Grippers bolt to this piece at the end of a robot arm. It turns with the last reducer's output.

- Tool side: ISO 9409-1-40-4-M6. That is 50 mm outside diameter, a 25 mm recess, four M6 threads on a 40 mm circle, and a 6 mm pin hole on that circle, 45° from them.
- Reducer side (datum): a flat output face 45 mm across, with eight M3 threads on a 34 mm circle and a centring recess 23 mm wide and 1 mm deep. Inside that recess an 18 mm shaft, spinning at up to 4,500 rpm, stands 1 mm above the face.
- A fixed ring of 51 mm bore surrounds the first 3 mm above the datum. Through it a 4 mm zeroing key enters from the rim, 180° from the pin hole, within 3 mm of the datum.
- Load: 6 kg centred 100 mm ahead of the tool face. Peak torque 18 N m.
- Users change grippers often. 300 a year.

Frequent gripper changes wear threads, so the flange is C45 steel, turned and then drilled. It is 15 mm thick, which keeps the load's lever short.

The M3 screws go in from the tool side, on a 34 mm circle just inside the M6 threads. I turn their pattern by 22.5°, so each falls between an M6 thread or pin hole and the next, with 1.8 mm of steel left. Their heads sink 9 mm and leave the tool face clear, with 6 mm of steel under them. Drawn up to 3.1 kN each, they hold 8 × 3,100 × 0.15 × 0.017 = 63 N m by friction, 3.5 times the peak.

Underneath, a ring 0.8 mm high centres the flange in the 23 mm recess. The middle is hollowed 2 mm deep, so the spinning shaft has 1 mm of clearance above it and 0.75 mm beside it. The rim turns inside the fixed ring with 0.5 mm of clearance all round. A notch in the rim, 4 mm wide and 3 mm high, takes the zeroing key. It is a half round 2 mm deep, so the key's end must be rounded to a 2 mm radius; a square end would stop at the rim.

CAD program (build123d, mm):

```python
"""Tool flange. Its face is ISO 9409-1-40-4-M6."""

import math
from typing import NamedTuple
from build123d import *

WRIST_L = 115
LEAD = 0.5
FIT = 0.04
PITCH = {3: 0.5, 4: 0.7, 5: 0.8, 6: 1, 8: 1.25, 10: 1.5, 12: 1.75, 14: 2, 16: 2}
CLEAR = {3: 3.4, 4: 4.5, 5: 5.5, 6: 6.6, 8: 9, 10: 11, 12: 13.5, 14: 15.5, 16: 17.5}
MARK_W, MARK_L = 4, 10  # a pair of notches across each joint takes a 4 mm key at the joint's zero
X, Y, Z = Vector(1, 0, 0), Vector(0, 1, 0), Vector(0, 0, 1)


class Wave(NamedTuple):
    """Hollow strain wave unit: z = 0 is the seat of the flange, the output looks up, the input down."""
    size: int
    rated: float
    peak: float
    flange: float
    flange_t: float
    pcd: float
    count: int
    body: float
    depth: float
    out: float
    length: float
    bore: float
    shaft: float
    out_d: float
    out_pcd: float
    out_count: int
    out_screw: int
    in_d: float
    in_pcd: float
    screw: int  # through the flange
    moment: int  # that the output bearing carries, N m
    grams: tuple  # housing, output, input shaft

    @property
    def low(self):
        return self.out + 1 - self.length


WAVE_J6 = Wave(14, 5.4, 18, 74, 7, 64, 8, 54, 26, 19, 52.5, 14, 18, 45, 34, 8, 3, 27, 20.5, 3, 74, (483, 142, 74))


def frame(origin, z_dir, x_dir=None):
    return Location(Plane(origin, x_dir or (Y if abs(Vector(z_dir).X) > 0.5 else X), z_dir))


def polar(r, angle):
    return r * math.cos(math.radians(angle)), r * math.sin(math.radians(angle))


def ring(face, pcd, count, start=0):
    return [face * Pos(*polar(pcd / 2, start + 360 * k / count)) for k in range(count)]


def radial(face, r, angle):
    """A place on a face whose x points away from the middle."""
    return face * Rot(0, 0, angle) * Pos(r, 0)


class Holes(NamedTuple):
    """A pattern of holes; each place's z points out of the metal. Tapped if it has a pitch."""
    places: list
    d: float
    depth: float
    pitch: float = 0
    through: bool = False
    run: float = 0  # the length of a duct that goes on from the thread

    @property
    def drilled(self):
        return self.run or self.depth + (0 if self.through else 2 * self.pitch)


class Mark(NamedTuple):
    """A zero notch; it runs along its place's x, and z points out of the metal."""
    place: Location
    depth: float = 3


def clearance(places, d, wall):
    return Holes(places, CLEAR[d], wall, 0, True)


NOSE_Z = -81
OUTPUT_SPIGOT, OUTPUT_RELIEF = 0.8, 2  # the ring that centres a piece on a strain wave unit
TOOL_D, TOOL_RECESS, TOOL_PCD, TOOL_PIN = 50, (25, 5), 40, (6, 10)  # ISO 9409-1-40-4-M6
TOOL_T = WRIST_L + NOSE_Z - WAVE_J6.out
TOOL_MARK = Mark(radial(frame((0, 0, 0), -Z), TOOL_D / 2, 180))
TOOL_FACE = Pos(0, 0, TOOL_T)
TOOL_SCREWS = clearance(ring(TOOL_FACE, WAVE_J6.out_pcd, WAVE_J6.out_count, 22.5), 3, TOOL_T)
TOOL_THREADS = Holes(ring(TOOL_FACE, TOOL_PCD, 4, 45), 6, 8, PITCH[6])
TOOL_DOWEL = Holes(ring(TOOL_FACE, TOOL_PCD, 1), *TOOL_PIN)


def outline(points, radius=0, plane=Plane.XY, inset=0):
    """A polygon's face. A point's third number, or else radius, rounds its corner."""
    if sum(a[0] * b[1] - a[1] * b[0] for a, b in zip(points, [*points[1:], points[0]])) < 0:
        points = points[::-1]
    with BuildSketch() as sketch:
        Polygon(*[p[:2] for p in points], align=None)
        for p in points:
            if r := (p[2] if len(p) > 2 else radius):
                fillet(sketch.vertices().sort_by_distance((p[0], p[1], 0))[0], r)
        if inset:
            offset(amount=-inset)
    return plane * sketch.face()


def half_section(points):
    """The (radius, z) outline of a round piece, to revolve about z."""
    return outline(points, plane=Plane.XZ)


def turned(points, place=Pos()):
    with BuildPart() as part:
        revolve(half_section(points), Axis.Z)
    return part.part.moved(place)


def drilled(*patterns):
    """The room that patterns of holes take. A blind thread's drill runs on past the tap, and a duct ends in the drill's point."""
    rooms = []
    for h in patterns:
        r, core = h.d / 2, (h.d - h.pitch) / 2
        below = [(core, -h.depth), (core, -h.drilled)] if h.drilled > h.depth else []
        room = turned([(0, 0), (r, 0), (r, -h.depth), *below, (0, -h.drilled - 0.6 * core * bool(h.run))])
        rooms += [room.moved(p) for p in h.places]
    return rooms


def sunk(holes, d, depth):
    """Counterbores for a pattern."""
    return Holes(holes.places, d, depth)


def notched(*marks):
    """The room of zero notches."""
    with BuildSketch() as slot:
        with Locations((MARK_L / 2, 0)):
            SlotCenterToCenter(MARK_L, MARK_W)
    return [Solid.extrude(slot.face(), -Z * mark.depth).moved(mark.place) for mark in marks]


def stepped(start, steps, inside=False, lead=LEAD):
    """The (radius, z) line of a turned face, up from start: (diameter, z at its end) of each step. Edges that stand out are chamfered."""
    way, points = 1 if inside else -1, []
    stands_out = lambda k, other: lead and steps[k][0] and (not 0 <= other < len(steps) or way * (steps[other][0] - steps[k][0]) > 3 * lead)
    for k, (d, end) in enumerate(steps):
        r = d / 2
        points += [(r + way * lead, start), (r, start + lead)] if stands_out(k, k - 1) else [(r, start)]
        points += [(r, end - lead), (r + way * lead, end)] if stands_out(k, k + 1) else [(r, end)]
        start = end
    return points


def section(outside, inside=None):
    """The half section between an outer and an inner line."""
    return half_section([*outside, *(inside[::-1] if inside else [(0, outside[-1][1]), (0, outside[0][1])])])


def output_spigot(wave):
    """(radius, height) of the ring that centres a piece in a strain wave unit's output, clear of its shaft."""
    outer, inner = wave.shaft / 2 + 2.5 - FIT / 2, wave.shaft / 2 + 0.75
    return [(outer, 0), (outer, OUTPUT_SPIGOT), (inner, OUTPUT_SPIGOT), (inner, -OUTPUT_RELIEF)]


def on_output(wave):
    """The underside of a piece that stands on a strain wave unit's output at z = 0, from the middle outward."""
    return [(r, -h) for r, h in output_spigot(wave)[::-1]]


TOOL_OUTSIDE = [*on_output(WAVE_J6)[2:], *stepped(0, [(TOOL_D, TOOL_T)])]
TOOL_INSIDE = [*on_output(WAVE_J6)[1::-1], (0, OUTPUT_RELIEF), *stepped(OUTPUT_RELIEF, [(0, TOOL_T - TOOL_RECESS[1]), (TOOL_RECESS[0], TOOL_T)], True)[1:]]
TOOL_SINK = sunk(TOOL_SCREWS, 6, 9)

with BuildPart() as flange:
    revolve(section(TOOL_OUTSIDE, TOOL_INSIDE), Axis.Z)
    add([*drilled(TOOL_SCREWS, TOOL_THREADS, TOOL_DOWEL), *notched(TOOL_MARK)], mode=Mode.SUBTRACT)
    add(drilled(TOOL_SINK), mode=Mode.SUBTRACT)

result = flange.part
```
